In a robot's base, two cable sleeves form a loop round the waist axis. This part catches the loop's upper run where it sags, while the run slides to and fro with the turntable.

- Datum: the waist axis and the top faces of three lugs in the base. Each lug has an M4 thread at radius 122 mm, at −45°, 0° and 45°.
- The sleeves are 20 and 22 mm across, centred at radii 111 and 133 mm, and hang about 24 mm above the lugs when taut.
- The drum's wall is at radius 148 mm.
- Turning parts pass 9 mm above the lugs.
- The loop's bend rolls past beyond 70° to either side of the middle lug and must stay free.
- Dry, dusty, no grease; only the cables' weight.
- 400 a year.

The sleeves rub on this part over about half the waist's travel, so I want a surface that slides without grease: acetal sheet, 3 mm thick, laser cut. A flat piece needs no tool.

It is a piece of a ring from radius 98 to 146 mm. The sleeves cover 101 to 144 mm, so both lie fully on it, and 2 mm stay free to the drum's wall. It spans 120°, which leaves at least 10° at each end before the rolling bend. The corners have an 18 mm radius, so that a sleeve sliding on or off meets no sharp point.

Three countersunk M4 holes match the lugs. The heads sink 2.2 mm into the sheet, so nothing catches the sleeves, and the turning parts clear the top by 6 mm.

CAD program (CadQuery, mm):

```python
"""Loop shelf."""

import math
import cadquery as cq

CLEAR = {3: 3.4, 4: 4.5, 5: 5.5, 6: 6.6, 8: 9, 10: 11}
LOOP_R = 122
TRAY = (196, 292)
TRAY_T = 3
SHELF_SPAN = 120
SHELF_ANGLES = (-45, 0, 45)


def polar(r, angle):
    return r * math.cos(math.radians(angle)), r * math.sin(math.radians(angle))


def sector(inner, outer, span, r, thickness):
    """A piece of a ring between two diameters, symmetric about x, with round corners."""
    return (
        cq.Workplane("XY")
        .moveTo(*polar(inner / 2, -span / 2))
        .lineTo(*polar(outer / 2, -span / 2))
        .threePointArc((outer / 2, 0), polar(outer / 2, span / 2))
        .lineTo(*polar(inner / 2, span / 2))
        .threePointArc((inner / 2, 0), polar(inner / 2, -span / 2))
        .close()
        .extrude(thickness)
        .edges("|Z")
        .fillet(r)
    )


d = 4
shelf = (
    sector(*TRAY, SHELF_SPAN, 18, TRAY_T)
    .faces(">Z")
    .workplane(origin=(0, 0, TRAY_T))
    .pushPoints([polar(LOOP_R, a) for a in SHELF_ANGLES])
    .cskHole(CLEAR[d], 2.24 * d, 90)  # ISO 10642
)

result = shelf
```
